Behind the rear equipment rails of a server cabinet there is an upright strip of space on each side, 100 mm wide and 1,950 mm high. We want a part there that cables can be tied to and can pass sideways through, into the hollow side of the cabinet. Two per cabinet, 2,000 a year.

Measure from the strip's centreline at mid-height. The part lies against three horizontal frame channels, each 100 mm high, centred at heights 0 and ±925. They block any sideways passage. Tapped M6 holes in them are 33 mm to one side of the centreline, at heights ±36, ±889 and ±961. The part must be earthed through its screws. It carries only the weight of cables, indoors, and hands will reach past its edges.

This is a long shallow channel in 2 mm galvanised steel, punched, deburred and folded. Left unpainted, it earths through its M6 screws.

It is 96 mm wide, so 2 mm stays free on each side of the strip, and 1,940 mm long. Both long edges fold 15 mm toward the middle of the cabinet. That stiffens the web and keeps its flat back against the frame channels.

Six windows of 60 × 100 mm let cables through sideways. They are centred at heights ±180, ±500 and ±680, all in the open spans between the channels, which cover the middle 100 mm and everything beyond ±875 mm.

Cables need tying where they turn, so a row of four 26 × 6 mm slots sits above and below each window, 48 in all. The 6.6 mm screw holes give the M6 screws 0.6 mm of clearance.

Punching leaves every cut edge square, with a burr that can cut skin and cable sheaths. So all edges, those of the windows and slots included, are deburred and rounded by about 0.3 mm on both faces. Brushes do this on the flat blank, before the folded edges get in their way. It bares a little more steel along each cut, which the zinc beside it protects well enough indoors.

The part in FreeCAD (millimetres):

```python
"""Cable duct.

y = 0 is the strip's centreline and z = 0 its mid-height.
x = 0 is the middle of the cabinet, 261 mm from the duct's back.
All cut edges, drawn square here, are deburred and rounded by about 0.3 mm
on both faces before folding.
"""

import FreeCAD as App
import Part
from FreeCAD import Vector

THICK = 2
CLEAR = {4: 4.5, 5: 5.5, 6: 6.6, 10: 11}
HEIGHT = 1950
OPENING = 518
INNER = OPENING / 2
WALL = INNER + THICK
CHANNEL_H = 100
LIP = 28
LEVELS = [k * (HEIGHT - CHANNEL_H) / 2 for k in (-1, 0, 1)]
LIP_Z = [(CHANNEL_H - LIP) / 2, (LIP - CHANNEL_H) / 2]
LIPS = sorted(level + z for level in LEVELS for z in LIP_Z)
RAIL_L = 1940
DUCT_W = 96
DUCT_SCREW = 33
DUCT_LIP = 15
DUCT_WINDOWS = (180, 500, 680)
DUCT_WINDOW = (60, 100)
SHELF_SLOT = (26, 6)


def grid(us, vs):
    return [(u, v) for u in us for v in vs]


def both(*sizes):
    return [s * size for size in sizes for s in (-1, 1)]


def spaced(count, pitch):
    return [(i - (count - 1) / 2) * pitch for i in range(count)]


def block(depth, width, radius):
    """A bar from the edge of the lips towards the wall, rounded on the wall side."""
    x = WALL - DUCT_LIP
    bar = Part.makeBox(depth, width, RAIL_L, Vector(x, -width / 2, -RAIL_L / 2))
    edges = [
        e
        for e in bar.Edges
        if all(abs(v.X - x - depth) < 1e-6 for v in e.Vertexes)
        and abs(e.Vertexes[0].Z - e.Vertexes[1].Z) > 1e-6
    ]
    return bar.makeFillet(radius, edges)


def screw_hole(y, z):
    return Part.makeCylinder(CLEAR[6] / 2, 2 * THICK, Vector(WALL, y, z), Vector(-1, 0, 0))


def window(y, z):
    width, height = DUCT_WINDOW
    corner = Vector(WALL - 2 * THICK, y - width / 2, z - height / 2)
    return Part.makeBox(2 * THICK, width, height, corner)


def slot(y, z):
    length, width = SHELF_SLOT
    r = width / 2
    h = length / 2 - r
    a = Vector(WALL, y - r, z - h)
    b = Vector(WALL, y + r, z - h)
    c = Vector(WALL, y + r, z + h)
    d = Vector(WALL, y - r, z + h)
    outline = Part.Wire([
        Part.Arc(a, Vector(WALL, y, z - h - r), b).toShape(),
        Part.LineSegment(b, c).toShape(),
        Part.Arc(c, Vector(WALL, y, z + h + r), d).toShape(),
        Part.LineSegment(d, a).toShape(),
    ])
    return Part.Face(outline).extrude(Vector(-2 * THICK, 0, 0))


duct = block(DUCT_LIP, DUCT_W, 2 * THICK).cut(block(DUCT_LIP - THICK, DUCT_W - 2 * THICK, THICK))

ties = [z + s for z, s in grid(both(*DUCT_WINDOWS), both(DUCT_WINDOW[1] * 0.7))]
cuts = [screw_hole(y, z) for y, z in grid([DUCT_SCREW], LIPS)]
cuts += [window(y, z) for y, z in grid([0], both(*DUCT_WINDOWS))]
cuts += [slot(y, z) for y, z in grid(spaced(4, 16), ties)]
duct = duct.cut(cuts)

result = duct
Part.show(result)
```
